- Holds the motor, gear pin and potentiometer of a micro servo.
- Datum: middle of the footprint at the servo's base; x toward the lead, z up the output shaft, mm.
- Fills z 5.5 to 16 between cover and top case, in a 23.5 x 12.6 opening. Top case inside: 21 x 10.4, less corner posts 1.2 round the screws.
- Motor, x -6.3: 8 (x) x 10, front face z 14.6, boss 4 x 0.7.
- Gear pin, x -0.7: diameter 1, from z 12.3. Gear on it: underside z 15.8, radius 4.77.
- Potentiometer, x 5.3: 9.5 x 3.6, face z 14.6, spindle 1.4; hooks 2 wide at y ±4.4 catch 1.05 above the face; keyway 1.2 at the lead end. Gear above: underside z 16.9.
- Screws, diameter 1: x ±9.95, y ±4.65.
- Board top z 6.8. Lead 3 x 1 at z 5.5.
- Axes within 0.05; pin and spindle take up to 13 N sideways.
- 500,000 a year.

The gears only mesh well if the three axes keep their distances, so one 0.9 mm deck carries all three seats, and one half of the mould forms them. Glass-filled nylon keeps the deck stiff at that thickness, which also suits the potentiometer's hooks.

The motor's boss centres it in the deck. Four round ribs, 3 mm long above their points, bite 0.04 mm into each flat, so it can't turn. The pin is pressed 3.4 mm deep into a closed boss. Four ribs grip the potentiometer, and a key tapering from 1.3 to 1.0 mm wedges into its 1.2 mm keyway, which removes play and allows one way in.

The deck lies 0.5 mm below the upper seam to make room for the gears. A lip at each end rises 0.5 mm into the top case to locate it. The long screw holes at the lead end are cored from both sides, which halves the slim core pins. A ridge across the lead's notch presses on the lead.

CAD program (FreeCAD, mm):

```python
"""Middle case."""

import math
import FreeCAD as App
import Part
from FreeCAD import Vector

LENGTH = 22.6
WIDTH = 12
CORNER = 1
WALL, GEAR_WALL = 0.9, 0.8
DRAFT = 0.5
EDGE = 0.15
SEAM_Z = 5.5
TAB_Z = 16
SCREW_INSET = 1.35
SCREW_HOLE = 1.1
POST_R = 1.3
SCREWS = [(sx * (LENGTH / 2 - SCREW_INSET), sy * (WIDTH / 2 - SCREW_INSET)) for sx in (-1, 1) for sy in (-1, 1)]
STAGES = [
    (0.2, 9, 47, 0.75, 1.21, 4.82, 0.8),
    (0.25, 9, 39, 0.8, 1.52, 5, 1.2),
    (0.4, 7, 23, 0.6, 1.97, 4.8, 2.1),
    (0.4, 7, 23, 0.3, 1.91, 4.85, 4.2),
]
MODULE, PINION, WHEEL, SHIFT, PINION_TIP, WHEEL_TIP, FACE = zip(*STAGES)
CENTRES = [m * (p + w) / 2 for m, p, w in zip(MODULE, PINION, WHEEL)]
OUTPUT_X = 5.3
PIN_X = OUTPUT_X - CENTRES[3]
MOTOR_X = PIN_X - CENTRES[0]
GEAR_1_Z = 15.8
GEAR_2_Z = 16.9
END_PLAY = 0.1
RUNNING = 0.05  # on the diameter
CLOSE = 0.04  # locating fits, on the diameter
PASSING = 0.2  # between what must neither rub nor be clamped
PIN_GRIP = 0.01
MOTOR_GRIP = 0.08
POT_GRIP = 0.08
LEAD_IN = 0.3
ROOM_L, ROOM_W = LENGTH - 2 * WALL, WIDTH - 2 * WALL
DECK_UNDER = 14.6
DECK_TOP = DECK_UNDER + WALL
LIP_X, LIP_T, LIP_H = 6.8, 0.7, 0.5
REGISTER_PLAY = 0.05
PIN_D = 1
PIN_Z = 12.3
PIN_BOSS_D, SPINDLE_BOSS_D = 2.4, 3
SEAT_H = 3
MOTOR_ROOM, SCREW_WAY = 0.3, 1.3  # the pocket over the can, and its corners' diameter round the screws, at the seam
CRUSH_D, CRUSH_Y = 0.8, 2
RIB = 0.8
RIBS_X = (0.4, 3.4, 7.2)
ROOT_R = 0.25
MOTOR_D = 10
MOTOR_FLATS = 8
MOTOR_BOSS_D = 4
POT_D = 9.5
SPINDLE_D = 1.4
HOOK_Y = 4.4
HOOK_W = 2
HOOK_T = 0.5
BARB = 0.3
LATCH_PLAY = 0.15
WINDOW = HOOK_T + BARB + PASSING
KEYWAY_DEPTH = 0.8
WEDGE_ROOT, WEDGE_TIP = 1.3, 1  # the case's key, at the deck and where it enters the keyway
BAY_X = MOTOR_X + MOTOR_FLATS / 2 + WALL
BOARD_Z = 6
BOARD_T = 0.8
CORE_D = 1
RIDGE_R, RIDGE_BITE = 0.3, 0.12


def slope(height):
    """What the case's draft takes off a side over that height."""
    return height * math.tan(math.radians(DRAFT))


def rectangle(length, width, x=0, y=0):
    """A rectangular face about that point."""
    a, b = length / 2, width / 2
    points = [Vector(x + i * a, y + j * b, 0) for i, j in ((-1, -1), (1, -1), (1, 1), (-1, 1), (-1, -1))]
    return Part.Face(Part.makePolygon(points))


def rounded_rectangle(length, width, radius, x=0, y=0):
    """A rectangular face about that point, with round corners."""
    a, b = length / 2 - radius, width / 2 - radius
    corners = []
    for start, i, j in ((0, 1, 1), (90, -1, 1), (180, -1, -1), (270, 1, -1)):
        angles = [math.radians(start + turn) for turn in (0, 45, 90)]
        corners.append([Vector(x + i * a + radius * math.cos(t), y + j * b + radius * math.sin(t), 0) for t in angles])
    edges = []
    for corner, following in zip(corners, corners[1:] + corners[:1]):
        edges.append(Part.Arc(*corner).toShape())
        edges.append(Part.LineSegment(corner[2], following[0]).toShape())
    return Part.Face(Part.Wire(edges))


def prism(outline, z, height):
    """The outline raised to z and extruded upwards."""
    return outline.translated(Vector(0, 0, z)).extrude(Vector(0, 0, height))


def drafted(outline, end_outline, z, end_z):
    """A solid with straight sides from one outline to the other."""
    start = outline.OuterWire.translated(Vector(0, 0, z))
    end = end_outline.OuterWire.translated(Vector(0, 0, end_z))
    return Part.makeLoft([start, end], True, True)


def corner_squares(radius):
    """Squares that reach in from the case's four corners, rounded about the screws."""
    reach = 2 * SCREW_INSET
    side = 2 * (reach + radius)
    return [
        rounded_rectangle(side, side, radius, x + math.copysign(reach, x), y + math.copysign(reach, y))
        for x, y in SCREWS
    ]


def room_outline(inset=0):
    """The inside of the case, between its walls and its four screw posts."""
    room = rectangle(ROOM_L - 2 * inset, ROOM_W - 2 * inset)
    return room.cut(corner_squares(POST_R + inset)).Faces[0]


def bay_outline(inset=0):
    """The part of the room that takes the potentiometer and the board."""
    return room_outline(inset).cut(rectangle(LENGTH, WIDTH, BAY_X + inset - LENGTH / 2)).Faces[0]


def side_ribs(places, reach, end_z):
    """Pairs of ribs along the side walls, reaching out to that distance from the middle."""
    inner = ROOM_W / 2 - RIB
    inset = slope(DECK_UNDER - end_z)
    ribs = []
    for x in places:
        for side in (-1, 1):
            y = side * (inner + reach) / 2
            root = rectangle(RIB, reach - inner, x, y)
            tip = rectangle(RIB - 2 * inset, reach - inner - 2 * inset, x, y)
            ribs.append(drafted(root, tip, DECK_UNDER, end_z))
    return ribs


def motor_pocket():
    """The motor's room in the middle case and the cover. Two screws pass through its outer corners, 0.4 clear of the can."""
    depth = DECK_UNDER - SEAM_Z
    inset = slope(depth)
    length, width = MOTOR_FLATS + MOTOR_ROOM, MOTOR_D + MOTOR_ROOM
    pocket = drafted(
        rounded_rectangle(length, width, WALL / 2, MOTOR_X),
        rounded_rectangle(length - 2 * inset, width - 2 * inset, WALL / 2 - inset, MOTOR_X),
        SEAM_Z,
        DECK_UNDER,
    )
    ways = [Part.makeCone(SCREW_WAY / 2, SCREW_WAY / 2 - inset, depth, Vector(x, y, SEAM_Z)) for x, y in SCREWS[:2]]
    return pocket.fuse(ways)


def lead_notch():
    """Half of it lies in the cover and half in the middle case."""
    x, r = ROOM_L / 2 - WALL / 2, CORE_D / 2
    a = Vector(x, -CORE_D, SEAM_Z + r)
    b = Vector(x, CORE_D, SEAM_Z + r)
    c = Vector(x, CORE_D, SEAM_Z - r)
    d = Vector(x, -CORE_D, SEAM_Z - r)
    notch = Part.Wire([
        Part.LineSegment(a, b).toShape(),
        Part.Arc(b, Vector(x, CORE_D + r, SEAM_Z), c).toShape(),
        Part.LineSegment(c, d).toShape(),
        Part.Arc(d, Vector(x, -CORE_D - r, SEAM_Z), a).toShape(),
    ])
    return Part.Face(notch).extrude(Vector(2 * WALL, 0, 0))


def lead_ridge(side):
    """Lies across the notch, above (1) or below (-1) the lead. The two squeeze it by a quarter, and take its pull off the solder."""
    z = SEAM_Z + side * (CORE_D / 2 - RIDGE_BITE + RIDGE_R)
    return Part.makeCylinder(RIDGE_R, 4 * CORE_D, Vector((LENGTH - WALL) / 2, -2 * CORE_D, z), Vector(0, 1, 0))


height = TAB_Z - SEAM_Z
seat_z = DECK_UNDER - SEAT_H
ledge_z = BOARD_Z + BOARD_T + PASSING
inset = slope(height)
case = drafted(
    rounded_rectangle(LENGTH, WIDTH, CORNER),
    rounded_rectangle(LENGTH - 2 * inset, WIDTH - 2 * inset, CORNER - inset),
    SEAM_Z,
    TAB_Z,
)

# The deck lies below the seam; a lip round each of its ends is the register of the top case
case = case.cut(prism(room_outline(), DECK_TOP, TAB_Z - DECK_TOP))
outside, inside = room_outline(GEAR_WALL - WALL + REGISTER_PLAY), room_outline(GEAR_WALL - WALL + REGISTER_PLAY + LIP_T)
lips = outside.cut([inside, rectangle(2 * LIP_X, WIDTH)])
case = case.fuse([prism(lip, DECK_TOP, TAB_Z + LIP_H - DECK_TOP) for lip in lips.Faces]).removeSplitter()
case = case.makeChamfer(EDGE, [e for e in case.Edges if e.CenterOfMass.z > TAB_Z + LIP_H - 0.01])

# Motor pocket. The deck's hole centres the motor, and four pointed ribs crush on its flats
case = case.cut(motor_pocket())
crush_ribs = []
for sx in (-1, 1):
    for y in (-CRUSH_Y, CRUSH_Y):
        x = MOTOR_X + sx * (MOTOR_FLATS - MOTOR_GRIP + CRUSH_D) / 2
        crush_ribs.append(Part.makeCylinder(CRUSH_D / 2, SEAT_H, Vector(x, y, seat_z)))
        crush_ribs.append(Part.makeCone(CRUSH_D / 4, CRUSH_D / 2, CRUSH_D, Vector(x, y, seat_z - CRUSH_D)))
case = case.fuse(crush_ribs).removeSplitter()

# Bay, with ribs that stop the board and grip the potentiometer, and the gear pin's boss
case = case.cut(drafted(bay_outline(), bay_outline(slope(DECK_UNDER - SEAM_Z)), SEAM_Z, DECK_UNDER))
roots = [
    e for e in case.Edges
    if abs(e.CenterOfMass.z - DECK_UNDER) < 0.01 and e.BoundBox.ZLength < 0.01 and e.CenterOfMass.x > BAY_X
]
case = case.makeFillet(ROOT_R, roots)
pot_r = (POT_D - POT_GRIP) / 2
pot = Part.makeCone(pot_r + slope(DECK_UNDER - ledge_z), pot_r, DECK_UNDER - ledge_z, Vector(OUTPUT_X, 0, ledge_z))
ribs = [rib.cut(pot) for rib in side_ribs(RIBS_X, ROOM_W / 2 + EDGE, ledge_z)]
pin_boss = prism(rounded_rectangle(PIN_BOSS_D, PIN_BOSS_D, ROOT_R, PIN_X), seat_z, SEAT_H)
case = case.fuse(ribs + [pin_boss]).removeSplitter()

# A key on the end wall wedges into the potentiometer's keyway: the body goes in one way only, and has no play to turn in
key = Part.Face(Part.makePolygon([
    Vector(ROOM_L / 2, -WEDGE_TIP / 2, seat_z),
    Vector(ROOM_L / 2, WEDGE_TIP / 2, seat_z),
    Vector(ROOM_L / 2, WEDGE_ROOT / 2, DECK_UNDER),
    Vector(ROOM_L / 2, -WEDGE_ROOT / 2, DECK_UNDER),
    Vector(ROOM_L / 2, -WEDGE_TIP / 2, seat_z),
]))
case = case.fuse(key.extrude(Vector(OUTPUT_X + POT_D / 2 - KEYWAY_DEPTH + PASSING - ROOM_L / 2, 0, 0))).removeSplitter()

# Windows for the potentiometer's hooks
window_l = HOOK_W + LATCH_PLAY
case = case.cut([
    Part.makeBox(window_l, WINDOW, DECK_TOP - DECK_UNDER, Vector(OUTPUT_X - window_l / 2, y, DECK_UNDER))
    for y in (-HOOK_Y, HOOK_Y - WINDOW)
])

# Bosses under gears 1 and 2; the taller one is relieved round gear 1
boss_h = GEAR_2_Z - END_PLAY - DECK_TOP
spindle_boss = Part.makeCylinder(SPINDLE_BOSS_D / 2, boss_h, Vector(OUTPUT_X, 0, DECK_TOP))
spindle_boss = spindle_boss.cut(Part.makeCylinder(WHEEL_TIP[0] + PASSING, boss_h, Vector(PIN_X, 0, DECK_TOP)))
gear_boss = Part.makeCylinder(PIN_BOSS_D / 2, GEAR_1_Z - END_PLAY - DECK_TOP, Vector(PIN_X, 0, DECK_TOP))
case = case.fuse([spindle_boss, gear_boss]).removeSplitter()

# Seats of the three axes
motor_r = (MOTOR_BOSS_D + CLOSE) / 2
pin_r = (PIN_D - PIN_GRIP) / 2
spindle_r = (SPINDLE_D + RUNNING) / 2
for seat in (
    Part.makeCylinder(motor_r, DECK_TOP - DECK_UNDER, Vector(MOTOR_X, 0, DECK_UNDER)),
    Part.makeCone(motor_r + LEAD_IN / 2, motor_r, LEAD_IN, Vector(MOTOR_X, 0, DECK_UNDER)),
    Part.makeCylinder(pin_r, GEAR_1_Z - PIN_Z, Vector(PIN_X, 0, PIN_Z)),
    Part.makeCone(pin_r, pin_r + LEAD_IN / 2, LEAD_IN, Vector(PIN_X, 0, GEAR_1_Z - END_PLAY - LEAD_IN)),
    Part.makeCylinder(spindle_r, GEAR_2_Z - DECK_UNDER, Vector(OUTPUT_X, 0, DECK_UNDER)),
    Part.makeCone(spindle_r + LEAD_IN, spindle_r, LEAD_IN, Vector(OUTPUT_X, 0, DECK_UNDER)),
):
    case = case.cut(seat)

# Screw holes: over the motor's pocket through the deck only, in the bay's posts cored from both ends
for x, y in SCREWS[:2]:
    way_r = SCREW_WAY / 2 - slope(DECK_UNDER - SEAM_Z)
    case = case.cut(Part.makeCone(way_r, SCREW_HOLE / 2, TAB_Z - DECK_UNDER, Vector(x, y, DECK_UNDER)))
for x, y in SCREWS[2:]:
    end_r = SCREW_HOLE / 2 + slope(height / 2)
    case = case.cut(Part.makeCone(SCREW_HOLE / 2, end_r, height / 2, Vector(x, y, SEAM_Z + height / 2)))
    case = case.cut(Part.makeCone(end_r, SCREW_HOLE / 2, height / 2, Vector(x, y, SEAM_Z)))

case = case.cut(lead_notch())
case = case.fuse(lead_ridge(1))

result = case.removeSplitter()
Part.show(result)
```
